Two cranks swing the jaws of a toy robot's gripper, 100,000 a year, each through 57 degrees. Taking heights from the middle between two plates whose inner faces lie at ±11.1 mm, each crank turns in cups of 5.4 bore that rise 3.7 from both plates, carries a pressed-on gear between heights -7.2 and 4.2 with a bore 7.9 across and 5.52 over two flats at its top, narrowing downward by 0.6 degrees a side, and 40 mm from its axis guides a jaw carrier with a 5.2 bore from -4 to 4, kept on from below by a cap with a 2.2 mm screw. When the jaws are fully open a wall meets the arm's flank 13.6 to 15.4 from the axis, and a push on the jaw then loads the carrier's bore with 52 N square to the arm; a sideways pull gives 125 N along it.

It turns dry in plastic cups and has to spring a little over a press fit, so I choose acetal and mould shaft, arm and pin in one.

The arm lies above gear and carrier, at heights 4.2 to 7.2, and is 8 wide. Against the stop, 52 N acts about 25 mm out and gives 1,330 N mm. The section there, less a recess 0.8 deep in its top, has a modulus of 29 mm³: about 45 MPa, where acetal yields near 65.

The shaft is 7.98 across and 5.6 over the flats under the arm and narrows with the gear's bore, so the gear grips with 0.08 all along and the flats carry the torque. Journals of 5.2 leave 0.2 of play in the cups. A 2.6 mm core through the shaft keeps the thick middle from sinking.

The jaw pin is 5 mm thick and ends at -4.2, which leaves the carrier 0.2 free above the cap. The 125 N along the arm acts below it and tries to tilt the pin. The carrier's bore must keep the pin upright, and that needs a test.

The part in build123d (millimetres):

```python
"""Crank. Along x from its shaft; z = 0 is the middle of the gripper."""

import math
from build123d import *

FINE_DRAFT = 0.6  # ribs, bosses, bores and notches
PLAY = 0.2
SMALL_PILOT = 1.75
GRIP_Z = 77.5
PLATE_GAP = 22.2
CRANK = 40
CRANK_WIDTH = 8
CRANK_THICKNESS = 3
CRANK_RECESS, CRANK_RECESS_FROM = 0.8, 14
CRANK_SHAFT_D = 8
CRANK_FLATS = 5.6
CRANK_PIN_D = 5
JOURNAL_D = 5.2
JOURNAL_CORE = 2.6
CUP_HEIGHT = 3.7
CARRIER_HALF = 4
CRANK_Z = GRIP_Z + CARRIER_HALF + PLAY
UP = Vector(0, 0, 1)
DOWN = Vector(0, 0, -1)


def outline(corners, plane=Plane.XY, inset=0):
    """A sketch through corners (u, v) or (u, v, radius), drawn in by inset."""
    with BuildSketch(plane) as sketch:
        Polygon(*[corner[:2] for corner in corners], align=None)
        for u, v, *radius in corners:
            if radius:
                fillet(sketch.vertices().sort_by_distance((u, v, 0))[0], radius[0])
        if inset:
            offset(amount=-inset, kind=Kind.INTERSECTION)
    return sketch.sketch


def strip(points, width, plane=Plane.XY):
    """A sketch of even width with round ends along a row of points."""
    with BuildSketch(plane) as sketch:
        for a, b in zip(points, points[1:]):
            with Locations(((a[0] + b[0]) / 2, (a[1] + b[1]) / 2)):
                SlotCenterToCenter(math.dist(a, b), width, rotation=math.degrees(math.atan2(b[1] - a[1], b[0] - a[0])))
    return sketch.sketch


def level(z):
    return Plane.XY.offset(z)


def prism(sketch, height, draft=FINE_DRAFT):
    """The sketch pulled out by height, forward or back. Its walls lean in by draft, or out if that is negative."""
    solids = []
    for face in sketch.faces():
        way = face.normal_at() * math.copysign(1, height)
        solid = Solid.extrude(face, way * abs(height))
        walls = [wall for wall in solid.faces() if abs(wall.normal_at().dot(way)) < 0.5]
        solids.append(solid.draft(walls, Plane(face.center(), z_dir=way), draft) if draft else solid)
    return Part(solids)


def pin(start, way, d, length, draft=FINE_DRAFT, lead=0):
    """A round pin, boss or bore of diameter d at start, narrowing by draft; lead is the chamfer at its far end."""
    r, end = d / 2, d / 2 - length * math.tan(math.radians(draft))
    tip = [(end + lead * math.tan(math.radians(draft)), length - lead), (end - lead, length)] if lead else [(end, length)]
    return turned([(0, 0), (r, 0), *tip, (0, length)]).moved(Location(Plane(start, z_dir=way)))


def turned(corners, angle=360):
    """The outline (r, z, corner radius) revolved about z."""
    with BuildPart() as part:
        revolve(outline(corners, Plane.XZ), Axis.Z, angle)
    return part.part


def cut(*tools):
    add(list(tools), mode=Mode.SUBTRACT)


def flatted(d, flats, plane=Plane.XY):
    """A round section with two flats."""
    with BuildSketch(plane) as sketch:
        Circle(d / 2)
        Rectangle(2 * d, flats, mode=Mode.INTERSECT)
    return sketch.sketch


under, ends = CRANK_Z - GRIP_Z, [(0, 0), (CRANK, 0)]
top, shoulder, end = under + CRANK_THICKNESS, PLATE_GAP / 2 - CUP_HEIGHT - PLAY, PLATE_GAP / 2 - PLAY
with BuildPart() as crank:
    add(prism(flatted(CRANK_SHAFT_D - 0.02, CRANK_FLATS, level(under)), -under - shoulder))
    chamfer(crank.edges().group_by(Axis.Z)[0], 0.3, 0.08)
    extrude(strip(ends, CRANK_WIDTH, level(under)), CRANK_THICKNESS)
    extrude(strip([(CRANK_RECESS_FROM, 0), (CRANK, 0)], CRANK_WIDTH - 2.6, level(top)), -CRANK_RECESS, mode=Mode.SUBTRACT)
    add(pin((19.5, 0, top - CRANK_RECESS), UP, 2.4, 0.4, 0))
    add([pin((0, 0, top), UP, JOURNAL_D, end - top, lead=0.4), pin((0, 0, -shoulder), DOWN, JOURNAL_D, end - shoulder, lead=0.4)])
    add(pin((CRANK, 0, under), DOWN, CRANK_PIN_D, 2 * under, lead=0.3))
    cut(pin((0, 0, end), DOWN, JOURNAL_CORE, end - under), pin((0, 0, -end), UP, JOURNAL_CORE, end + under))
    cut(pin((CRANK, 0, -under), UP, SMALL_PILOT, 2 * under))

result = crank.part
```
